Over each of three servo drives in a mobile robot a second layer of electronics is needed, on one common part: 1,200 a year. It stands on four posts with M4 threads, on a 120 x 54 mm rectangle centred on the drive, and must let the drive's warm air rise. Depending on the place it carries a controller of 0.52 kg, two narrow modules of 0.5 kg together, or a fuse board on standoffs, and all of these fasten with M4 at ±54 mm along and ±16 mm across from the same centre.

All three loads share one set of four M4 points, so one flat plate serves every place: the controller and the fuse board use all four, and the narrow modules take two each.

I cut it from S235 sheet, 132 x 70 mm. That leaves 3.75 mm of plate beyond the 4.5 mm post holes lengthwise and 5.75 mm across. The load is only about 5 N, so the 4 mm thickness is chosen for the threads: it gives more than five turns of M4, and no nuts have to be held over the drive.

Four slots, each 40 x 8 mm and 20 mm apart, let warm air through the middle. They end well short of the threads, with 18 mm of plate between.

Set straight on the plate, only the fuse board leaves the slots open. The controller's case, 98 x 68 mm, would lie flat and shut all four; the two modules, side by side, would leave only a 2 mm strip open. I therefore set both loads on 4 mm spacers under their 3 mm ears, one at each screw, with M4 x 12 screws. That opens about 13 cm² round the cases, against 12 cm² of slots. Both loads stand 4 mm higher for it; the controller's antennas, which reach highest, still clear the robot's deck by 6 mm.

The plate has no bends. It is laser-cut, tapped and zinc plated.

CAD program (build123d, mm):

```python
"""Shelf."""

from build123d import *

AMP_PITCH = (120, 54)
SHELF_L = 132
SHELF_W = 70
SHELF_T = 4
SHELF_HOLES = [(x, y) for x in (-54, 54) for y in (-16, 16)]
CLEAR = {3: 3.4, 4: 4.5, 5: 5.5, 6: 6.6, 8: 9}


def grid(dx, dy):
    return [(x * dx / 2, y * dy / 2) for x in (-1, 1) for y in (-1, 1)]


def holes(d, places):
    with Locations(*places):
        Hole(d / 2)


with BuildPart() as shelf:
    with BuildSketch():
        RectangleRounded(SHELF_L, SHELF_W, 5)
        with GridLocations(20, 0, 4, 1):  # air rises through it, and out under the cases, which stand on 4 mm spacers
            SlotOverall(40, 8, rotation=90, mode=Mode.SUBTRACT)
    extrude(amount=SHELF_T)
    holes(CLEAR[4], grid(*AMP_PITCH))
    holes(4, SHELF_HOLES)

result = shelf.part
```
